Two of these go in each server rail kit, 200,000 a year. It is the finger grip for taking a server off its rails, and must not be mistaken for the blue grip that lets the server close.

It is fixed to a steel link 7.4 mm wide and 1 mm thick, and the finger pulls the link 2.2 mm forward with about 17 N plus friction. Another link slides against the underside, so nothing may stand out there. Above, a steel plate passes 1.4 mm over the link's top face whenever the rail shuts. On one long side the grip must stay level with the link's edge; on the other it may overhang by a few millimetres. Pin heads leave 111 mm of the link free lengthwise. Fingers may be greasy.

The passing plate sets the thickness: 1.1 mm, which leaves 0.3 mm. A grip that thin can't offer a tall edge to pull on, so I give it area instead. It is 33 mm long and 9 mm wide, overhanging the link by 1.6 mm on the free side, with eight cross grooves 0.3 mm deep for a greasy finger.

It is moulded in white acetal, which sets it apart from the blue grip, with 2° of draft.

Two 2.5 mm studs, 11 mm apart, go through the link and keep the grip from turning. They are heat staked into countersinks, where they spread to 3.7 mm and end flush with the link's underside.

The part in CadQuery (millimetres):

```python
"""White tab."""

import cadquery as cq

LINK_T = 1
SINK = 0.6
STUD = 2.5
LINK_W = 7.4
WHITE_L = 33
WHITE_W = 9
WHITE_H = 1.1
TAB_STUDS = (5, 16)

top = LINK_W / 2

# A drafted pad
pad = cq.Sketch().rect(WHITE_L, WHITE_W).vertices().fillet(1.5)
result = (
    cq.Workplane("XY", origin=(WHITE_L / 2, top - WHITE_W / 2, 0))
    .placeSketch(pad)
    .extrude(WHITE_H, taper=2)
)

# Its studs are heat staked in the sheet under it, set flush in their countersinks
stud = (
    cq.Workplane("XZ")
    .polyline([
        (0, 0),
        (STUD / 2, 0),
        (STUD / 2, SINK - LINK_T),
        (STUD / 2 + SINK, -LINK_T),
        (0, -LINK_T),
    ])
    .close()
    .revolve(360, (0, 0, 0), (0, 1, 0))
)
for x in TAB_STUDS:
    result = result.union(stud.translate((x, 0, 0)))

# Grooves for a finger
grooves = (
    cq.Workplane("XY", origin=(0, 0, WHITE_H))
    .pushPoints([(x, -1) for x in range(9, 31, 3)])
    .slot2D(5, 1.5, 90)
    .extrude(-0.3, taper=10)
)
result = result.cut(grooves)
```
